Driven gear for the roll joint of a robot's forearm, fixed to the hollow input shaft of a reducer.

- Shaft end: 34 mm outside, six M3 threads 5 mm deep on a 27.5 mm circle.
- The reducer's fixed housing begins 6 mm behind that end; a fixed wall stands 16.5 mm in front of it.
- A cable sleeve, 19 mm across, passes through the centre and turns at another speed.
- Mating pinion: 34 teeth, module 1, 20° pressure angle, 12 mm face, shafts 45 mm apart. Its face runs from 1 to 13 mm in front of the shaft's end.
- Torque: 1.5 N m peak, reversing, up to 2,600 rpm.
- Lubrication: a closed room with 50 mL of grease.
- Play between the teeth must be small but never nil.
- 400 pieces yearly.

The centre distance settles the teeth: 2 × 45 − 34 = 56 at module 1. The peak force is 1.5 / 0.028 = 54 N on a 10 mm face, so bending is no concern. The teeth reverse all day at 7.6 m/s, so wear is. I take 42CrMo4, hob the teeth and induction harden them. Each tooth is cut 0.06 mm thin for play.

The 10 mm face lies inside the pinion's 12 mm, with 1 mm to spare at each end, so small errors in position do not shorten the contact.

A 34 mm recess, 3 mm deep, centres the gear on the shaft and stops 3 mm short of the housing. On the other side a 35 mm recess, 4 mm deep, sinks the M3 heads, so nothing stands out toward the wall. The 21 mm bore leaves 1 mm round the cable sleeve.

The part in CadQuery (millimetres):

```python
"""Roll gear. z = 0 is its face toward the fixed wall; the shaft's end bears at z = 12, and the reducer lies toward +z."""

import math
import cadquery as cq

LEAD = 0.5  # lead-in chamfers

# the reducer; in_d and in_pcd describe its shaft end
SIZE_20_BORE = 21
SIZE_20_IN_D = 34
SIZE_20_IN_PCD = 27.5
GEAR_TEETH = 56
SPUR_MODULE = 1


def radial(radius, degrees):
    return radius * math.cos(math.radians(degrees)), radius * math.sin(math.radians(degrees))


CLEAR = 3.4  # M3

BACKLASH = 0.06
GEAR_FACE = 10
LENGTH = 15
TIP_R = SPUR_MODULE * (GEAR_TEETH + 2) / 2
HUB_R = 41 / 2
RECESS_R = 35 / 2
BORE_R = SIZE_20_BORE / 2
IN_R = SIZE_20_IN_D / 2


def flank_angle(module, teeth, r, backlash):
    """Half the angle that a 20 degree involute tooth fills at radius r."""
    pitch = module * teeth / 2
    base = pitch * math.cos(math.radians(20))
    roll = [math.acos(min(base / at, 1)) for at in (pitch, r)]
    return math.degrees((math.pi * module / 2 - backlash) / (2 * pitch) + math.tan(roll[0]) - roll[0] - math.tan(roll[1]) + roll[1])


def tooth_spaces(teeth, face):
    """Involute tooth spaces; a tooth points to +x."""
    radii = [SPUR_MODULE * (teeth / 2 + h) for h in (-1.25, -0.4, 0.4, 1.1)]
    half = [180 / teeth - flank_angle(SPUR_MODULE, teeth, r, BACKLASH) for r in radii]
    left, right = ([radial(r, side * a) for r, a in zip(radii, half)] for side in (-1, 1))
    space = (
        cq.Workplane("XY")
        .moveTo(*left[0])
        .spline(left[1:], includeCurrent=True)
        .lineTo(*right[-1])
        .spline(right[-2::-1], includeCurrent=True)
        .close()
        .extrude(face)
        .val()
    )
    return cq.Workplane("XY").polarArray(0, 180 / teeth, 360, teeth).eachpoint(lambda loc: space.moved(loc))


# half section, points (radius, z)
blank = (
    cq.Workplane("XZ")
    .polyline([
        # outside
        (TIP_R - LEAD, 0),
        (TIP_R, LEAD),
        (TIP_R, GEAR_FACE - LEAD),
        (TIP_R - LEAD, GEAR_FACE),
        (HUB_R, GEAR_FACE),
        (HUB_R, LENGTH - LEAD),
        (HUB_R - LEAD, LENGTH),
        # bore
        (IN_R + LEAD, LENGTH),
        (IN_R, LENGTH - LEAD),
        (IN_R, 12),
        (BORE_R + LEAD, 12),
        (BORE_R, 12 - LEAD),
        (BORE_R, 4 + LEAD),
        (BORE_R + LEAD, 4),
        (RECESS_R, 4),
        (RECESS_R, LEAD),
        (RECESS_R + LEAD, 0),
    ])
    .close()
    .revolve(360, (0, 0, 0), (0, 1, 0))
)

holes = (
    cq.Workplane("XY", origin=(0, 0, 4))
    .polarArray(SIZE_20_IN_PCD / 2, 0, 360, 6)
    .circle(CLEAR / 2)
    .extrude(8)
)

result = blank.cut(tooth_spaces(GEAR_TEETH, GEAR_FACE)).cut(holes)
```
